Two angular-contact bearings, 15 × 32 × 9, carry a short gear shaft in a robot's wrist. Their play must be taken out on assembly, with 0.015 mm of preload. Find the piece that sets it.

Measured along the shaft from the first bearing's inner face:
- The outer rings stand against a housing shoulder 37 mm wide, with a bore of 27 mm.
- The shaft is 15 mm in diameter. A fixed collar, 20 mm across, fills 10 to 37 mm, up to the second inner ring.
- Inner rings are about 20.4 mm across at their faces.

An M5 screw at the shaft's end clamps the stack with up to 9.6 kN. Wrist grease all round, no washing. Each robot has one, so 40 a year, and every stack measures slightly differently.

The first inner ring needs a stop 10 mm from the collar, and its exact place differs from one wrist to the next. A loose ring can be ground to suit, which is simpler than regrinding the shaft.

It is turned from 42CrMo4, bought quenched and tempered, so the faces resist denting without a further heat treatment. Both faces are then ground to the measured stack, less 0.015 mm for the preload, and the ring is blackened.

The bore is 15.25 mm, to slide over the shaft. The outside is 20 mm, like the collar; it stays on the inner ring's face and clears the housing by 3.5 mm. Small chamfers break the outer edges.

The clamping force gives 9,600 / 131 = 73 MPa. It shortens the ring by about 0.0035 mm, which adds about a quarter to the preload setting.

CAD program (OpenSCAD, mm):

```openscad
// Idler spacer. z = 0 is the gear shaft's end; the first bearing's inner face lies at z = 23.5.

$fn = 96;

ROLL_SHAFT = 15;
IDLER_BEARING = [ROLL_SHAFT, 32, 9];
INNER_FRONT = -15.5;
MITRE_HUB = 30;  // from the apex of the shaft's bevel gear to the first bearing
IDLER_SEAT = MITRE_HUB + IDLER_BEARING[2] + INNER_FRONT;
IDLER_SHOULDER = IDLER_SEAT + 10;

// Between the inner rings of an angular-contact pair; it is ground to the measured stack, less 0.015 of preload.
module preload_spacer(low, high, bore = 15.25, d = 20, chamfer = 0.3) {
    rotate_extrude()
        polygon([
            [bore / 2, low],
            [d / 2 - chamfer, low],
            [d / 2, low + chamfer],
            [d / 2, high - chamfer],
            [d / 2 - chamfer, high],
            [bore / 2, high]
        ]);
}

preload_spacer(IDLER_SEAT, IDLER_SHOULDER);
```
